Cylinder barrel for a robot's air spring, 25 a year. The piston, 16 mm long with seal and wear band for a 40 mm bore, needs a 300 mm stroke and moves at up to 3 m/s. A 3 mm rubber cushion lies at each end of it.

The upper head has a shoulder, an M42x1 male thread from 2 to 9 mm below it, then a 39.9 mm spigot with an O-ring at 14 to 16.5 mm, ending 19 mm below the shoulder. The lower nose has a 39.9 mm spigot that reaches 11 mm up from its own shoulder, with six radial M4 threads, 60° apart, 6 mm above that shoulder. Pressure is 5 bar, 6 at most. The barrel must be light, as it swings with the robot.

The length adds up from the neighbours: 19 + 3 + 300 + 16 + 3 + 11 = 352 mm between the shoulders.

I start from drawn 6061 cylinder tube, 45 mm outside and 40 mm inside. At 6 bar the 2.5 mm wall sees only 4.8 MPa; the thread decides it, since its relief leaves 1.4 mm. The M42x1 thread is cut at the upper end, and a taper behind it leads the O-ring into the bore.

At the lower end, six 4.5 mm holes take the nose's screws. They lie over the spigot, so the piston seal never reaches them. Before the nose goes in, a pin spanner in these holes tightens the barrel on the head.

Bare aluminium would wear under a seal at 3 m/s, so its bore is hard-anodised.

The model, in CadQuery:

```python
"""Barrel."""

import cadquery as cq

CLEAR = {3: 3.4, 4: 4.5, 5: 5.5, 6: 6.6, 8: 9, 10: 11, 12: 13.5}  # ISO 273 medium
LEAD_IN = 0.5  # chamfers on seats and spigots

BARREL_D = 45
BARREL_BORE = 40
BARREL_LENGTH = 352
CAP_THREAD = 42
CAP_PITCH = 1
CAP_THREAD_LENGTH = 9
CAP_RELIEF = 2
NOSE_SCREW_Z, NOSE_SCREWS = 6, 6

_mouth = [(CAP_THREAD + 0.6, 0), (CAP_THREAD, 0.3), (CAP_THREAD, CAP_THREAD_LENGTH), (CAP_THREAD + 0.2, CAP_THREAD_LENGTH), (CAP_THREAD + 0.2, CAP_THREAD_LENGTH + CAP_RELIEF),
          (CAP_THREAD - CAP_PITCH, CAP_THREAD_LENGTH + CAP_RELIEF), (BARREL_BORE, CAP_THREAD_LENGTH + 2 * CAP_RELIEF)]
BARREL_UPPER_MOUTH = [(d / 2, BARREL_LENGTH - z) for d, z in _mouth]
BARREL_LOWER_MOUTH = [(BARREL_BORE / 2 + LEAD_IN, 0), (BARREL_BORE / 2, LEAD_IN)]

barrel = (
    cq.Workplane("XZ")
    .polyline([(BARREL_D / 2, 0), (BARREL_D / 2, BARREL_LENGTH), *BARREL_UPPER_MOUTH, *BARREL_LOWER_MOUTH[::-1]])
    .close()
    .revolve(360, (0, 0, 0), (0, 1, 0))
)

# a pin spanner in them tightens the barrel
hole = cq.Solid.makeCylinder(CLEAR[4] / 2, 3, cq.Vector(0, 0, 0), cq.Vector(-1, 0, 0))
holes = (
    cq.Workplane("XY", origin=(0, 0, NOSE_SCREW_Z))
    .polarArray(BARREL_D / 2, 30, 360, NOSE_SCREWS)
    .eachpoint(lambda loc: hole.moved(loc), True)
)

result = barrel.cut(holes)
```
